- One of many sharp points with which a claw catches on rough rock. Each retreats on its own when the rock is higher there.
- Datum: mouth of a blind bore, 3.2 mm across and 12 mm deep, in a resin block. The bore leans 15 degrees from the block's normal.
- A flat plastic plate, 2 mm thick, closes the mouth. Its 2.0 mm hole is in line with the bore and must guide the part and keep sand out.
- A spring, 2.8 mm outside and 2.4 mm inside, fills the last 5.5 mm of the bore when the part is fully out.
- Travel: 3 mm inward, with a firm stop that spares the spring.
- The point must reach at least 4 mm beyond the plate.
- Load: in the worst case one point takes 61 N sideways.
- Abrasive dust. 216 needed a year.

A point that scrapes rock must be hard, so it is turned from 420 stainless, hardened, and then ground to four facets that meet in a tip 2.6 mm long.

It has three sections. The 3 mm slider runs in the bore and is too big for the plate's hole, so it can't fall out. The 1.9 mm needle runs in that hole with 0.1 mm of play, which guides it and wipes off sand. It stands 5.1 mm out of the plate. There 61 N bends it with 311 N mm, or about 460 MPa, which hardened 420 withstands.

The third is a 1.9 mm stem inside the spring. It ends 3 mm short of the bore's floor, so it strikes the floor before the spring closes up. The plate lies 15 degrees askew to the bore, so the slider's lower end is a 15 degree cone that rests along a line and not on one edge.

The model, in CadQuery:

```python
"""Spine."""

import math
import cadquery as cq

SPINE_LEAN = 15
SPINE_TRAVEL = 3
SPINE_BORE_L = 12
LIMIT_HOLE, LIMIT_PLAY = 2, 0.1  # the limit plate guides each needle and wipes the sand off it
NEEDLE_D, NEEDLE_L, NEEDLE_POINT, NEEDLE_TIP, SLIDER_D, SLIDER_TOP, STEM_D = LIMIT_HOLE - LIMIT_PLAY, 7.2, 2.6, 0.04, 3, 6.5, 1.9


def spun(profile):
    """A solid of revolution about z from its (radius, z) corners."""
    return cq.Workplane("XZ").polyline(profile).close().revolve(360, (0, 0, 0), (0, 1, 0))


def spine_profile():
    """Needle, slider and spring stem as turned; the slider's cone lies flat on the limit plate."""
    slope, needle, slider = math.tan(math.radians(SPINE_LEAN)), NEEDLE_D / 2, SLIDER_D / 2
    top = SPINE_BORE_L - SPINE_TRAVEL
    return [(0, -NEEDLE_L), (0.1, -NEEDLE_L), (needle, 0.65 * NEEDLE_POINT - NEEDLE_L), (needle, needle * slope), (slider, slider * slope),
            (slider, SLIDER_TOP), (STEM_D / 2, SLIDER_TOP), (STEM_D / 2, top), (0, top)]


blank = spun(spine_profile())
facet = (
    cq.Workplane("XZ")
    .polyline([(NEEDLE_TIP / 2, -NEEDLE_L), (NEEDLE_D, -NEEDLE_L), (NEEDLE_D - NEEDLE_TIP / 2, 2 * NEEDLE_POINT - NEEDLE_L)])
    .close()
    .extrude(NEEDLE_D, both=True)
)
spine = blank
for angle in range(0, 360, 90):  # four ground facets make the point
    spine = spine.cut(facet.rotate((0, 0, 0), (0, 0, 1), angle))

result = spine
```
